The top of a caster fork needs a plate that joins the swivel pin to two upright side plates.

Datum: the centre of the pin's seat, x forward, z up. The pin's 62 mm flange sits on top. It has a 20 mm pilot reaching 4 mm below the seat, and four M6 threads on a 46 mm circle, at 45° to x.

The side plates are S355 steel, 5 mm thick and 80 mm long in x at the top. Their inner faces are at y = ±38 and their top edges 2.5 mm below the seat. They must become one rigid piece with this part.

The tyre passes 21 mm below the seat at x = -40. A sideways knock puts 175 N m through the joint. The fork works in wet soil. Four needed a year.

Welding makes plate and sides one piece, so I match the sides: S355, 5 mm, laser-cut, with zinc plating after welding. Folding a single U is awkward, since its deep legs would foul the brake's tooling.

The plate is 80 × 76 mm and just fills the space between the sides. They end half way up its edge, which leaves an open corner for the weld.

A knock of 175 N m comes up the sides partly as push and pull, and partly as bending. At worst it is all bending, 175 / 2 = 87.5 N m in each side, and the plate carries that on to the screw row. Less two holes, the section there is 66.8 × 5 mm, or 278 mm³, which gives about 315 MPa. That is 89% of S355's yield, so the plate holds, but with little to spare. The corners bend as much, so they are welded on the inside too.

The centre hole is 20.2 mm for the pilot. Four 6.6 mm holes take screws from below. The underside stays 16 mm above the tyre.

The model, in CadQuery:

```python
"""Crown. The top of a U that is too deep for the brake. z = 0 is its underside; the pin's seat lies at z = 5."""

import cadquery as cq

M6_CLEAR = 6.6
PLATE = 5  # all joining plates, aluminium and steel
PLY = 12  # laser-cut plywood
CASTER_HUB_SPAN = 100
PLATE_CORNER = 3
FORK_INSIDE = CASTER_HUB_SPAN / 2 + PLATE  # the y of a leg's inner face
CROWN_WIDE = 2 * (FORK_INSIDE - PLY)
CROWN_LONG = 80
KINGPIN_BEARING = (20, 47, 14, 29)  # 7204, back to back: they carry 175 N m of a knock at half their static rating
KINGPIN_CIRCLE = 46

result = (
    cq.Workplane("XY")
    .box(CROWN_LONG, CROWN_WIDE - 2 * PLATE, PLATE, centered=(True, True, False))
    .edges("|Z")
    .fillet(PLATE_CORNER)
    .faces(">Z")
    .workplane(origin=(0, 0, PLATE))
    .polarArray(KINGPIN_CIRCLE / 2, 45, 360, 4)
    .hole(M6_CLEAR)
    .faces(">Z")
    .workplane(origin=(0, 0, PLATE))
    .hole(KINGPIN_BEARING[0] + 0.2)
)
```
